- Shields the hatch of a robot's electronics bay from things dropped through the open deck above. Cables and small boxes may lie on it.
- Datum: the middle of six posts; forwards is plus.
- Posts: 12 mm diameter with M4 threads, at 130 mm left and right, and at -116, 0 and +116 mm.
- The opening to shield is 192 mm wide and 186 long, centred at +25 mm.
- A frame rail crosses above the rear posts, 32 mm over the posts' tops. Nothing on the upper face may catch what is slid under it.
- Load: 100 N anywhere between the posts.
- Rain and mud. Needed: five a year.

A flat plate on the six posts covers the opening and needs no bends. I make it 294 x 264 mm, so the screws stand 16 to 17 mm from the edges, and round its corners to 16 mm.

The upper face must stay smooth, so the screws are countersunk. A 9 mm countersink over a 4.5 mm hole is 2.25 mm deep and would cut right through 2 mm sheet; 4 mm leaves 1.75 mm under the head. With 100 N in the middle of the 260 mm span, the plate sags roughly 0.4 mm. It is laser-cut from 5052, which stands rain bare, and countersunk in a jig.

The part in CadQuery (millimetres):

```python
"""Top plate."""

import cadquery as cq

SIDES = (1, -1)
CLEAR = {3: 3.4, 4: 4.5, 5: 5.5, 6: 6.6, 8: 9}  # ISO 273 medium
SINK_D = 9  # for an ISO 10642 M4 head
TOP_PLATE = (294, 264, 4)
TOP_PLATE_Y = -168
POST_X = 130
POST_Y = (-284, -168, -52)

POSTS = [(side * POST_X, y) for side in SIDES for y in POST_Y]

plate = (
    cq.Workplane("XY")
    .box(*TOP_PLATE, centered=(True, True, False))
    .edges("|Z")
    .fillet(16)
    .faces(">Z")
    .workplane(origin=(0, 0, TOP_PLATE[2]))
    .pushPoints([(x, y - TOP_PLATE_Y) for x, y in POSTS])
    .cskHole(CLEAR[4], SINK_D, 90)
)

result = plate
```
